Please design the underside of the robot's hull: floor, bow and stern in one closed surface. Datum is the ground under the front wheel axle, x to the rear, z up.

The side plates' inner faces are at y = ±172. Their lower outline has corners at (x, z) = (-74, 110), (-30, 63), (590, 63) and (625, 98). Your part must follow it, rise to z = 157 at the bow under the sloping nose plate, and to z = 244 at the stern under the deck.

Two batteries, 11.8 kg together, stand on the floor from x = 336 to 490 and y = -90 to 90. Eight M6 screws come up from below at x = 40, 125, 191 and 276, y = ±61. Two vent hoses leave through the stern at z = 222, y = 132 and 146, in grommets for 9 mm holes. It meets wet ground and stones. 30 a year.

The outline has four corners and the same section over its whole width, so one sheet with four parallel bends makes it. That leaves no seam across the low edges that strike the ground.

5052-H32 bends well and can be welded to the side plates. The inner bend radius is 10 mm, over three times the thickness.

The sheet is 3 mm. Taken as a strip 154 mm long across the 344 mm between the walls, the floor carries 116 / 8 × (2 × 344 - 180) = 7,400 N mm from the batteries. Over a section modulus of 231 mm³ that is 32 MPa, which leaves room for jolts.

The eight screw holes are 6.6 mm and the two hose holes 9 mm. All lie well away from the bends, so the laser cuts them in the flat blank and nothing is drilled afterwards.

The model, in CadQuery:

```python
"""Belly."""

from math import cos, dist, radians, sin
import cadquery as cq

HULL_Y, SIDE_T, DECK_T, BELLY_T = 180, 8, 6, 3
INSIDE_Y = HULL_Y - SIDE_T
DECK_Z, BELLY_Z, BROW_X, STERN_X = 250, 63, 5, 625
GLACIS, GLACIS_SLOPE = 120, 48
HULL_BEND_R = 10
NOSE_TIP = (BROW_X - GLACIS * cos(radians(GLACIS_SLOPE)), DECK_Z - GLACIS * sin(radians(GLACIS_SLOPE)))
BOW_X = NOSE_TIP[0] + 1
BELLY_LINE = [(BOW_X, NOSE_TIP[1] - DECK_T * cos(radians(GLACIS_SLOPE))), (BOW_X, 110), (-30, BELLY_Z),
              (590, BELLY_Z), (STERN_X, 98), (STERN_X, DECK_Z - DECK_T)]
GAS_PORT_Z, GAS_OUTLETS_Y = 156, (146, 132)
TRAY_RAIL_Y = 61
TRAY_SCREWS_X = (40, 125, 191, 276)
TRAY_SCREWS = [(x, y) for x in TRAY_SCREWS_X for y in (-TRAY_RAIL_Y, TRAY_RAIL_Y)]
CLEAR = {3: 3.4, 4: 4.5, 5: 5.5, 6: 6.6, 8: 9, 10: 10.5}
GROMMETS = {3: 6.5, 4: 7, 6: 9, 10: 13, 12: 15, 15: 18, 20: 24}  # the cable, and the hole in the wall
Z = cq.Vector(0, 0, 1)


def inner_line(line, t):
    """The inner face of a sheet whose outer face follows the line; the metal lies to its left."""
    points = [cq.Vector(*p) for p in line]
    normals = [Z.cross((b - a).normalized()) for a, b in zip(points, points[1:])]
    inner = [p + (m + n) * (t / (1 + m.dot(n))) for p, m, n in zip(points, normals[:1] + normals, normals + normals[-1:])]
    return [(p.x, p.y) for p in inner]


def bends(line):
    """Picks the edges across the sheet at the inner corners of a line (x, z)."""
    return lambda e: any(dist((e.Center().x, e.Center().z), corner) < 1e-4 for corner in line[1:-1])


inside = inner_line(BELLY_LINE, BELLY_T)
belly = (
    cq.Workplane("XZ")
    .polyline(BELLY_LINE + inside[::-1])
    .close()
    .extrude(INSIDE_Y, both=True)
)
belly = belly.edges("|Y").filter(bends(BELLY_LINE)).fillet(HULL_BEND_R + BELLY_T)
belly = belly.edges("|Y").filter(bends(inside)).fillet(HULL_BEND_R)

tray_holes = (
    cq.Workplane("XY", origin=(0, 0, BELLY_Z))
    .pushPoints(TRAY_SCREWS)
    .circle(CLEAR[6] / 2)
    .extrude(BELLY_T)
)
gas_outlets = (
    cq.Workplane("YZ", origin=(STERN_X, 0, 0))
    .pushPoints([(y, BELLY_Z + BELLY_T + GAS_PORT_Z) for y in GAS_OUTLETS_Y])
    .circle(GROMMETS[6] / 2)
    .extrude(-BELLY_T)
)

result = belly.cut(tray_holes).cut(gas_outlets)
```
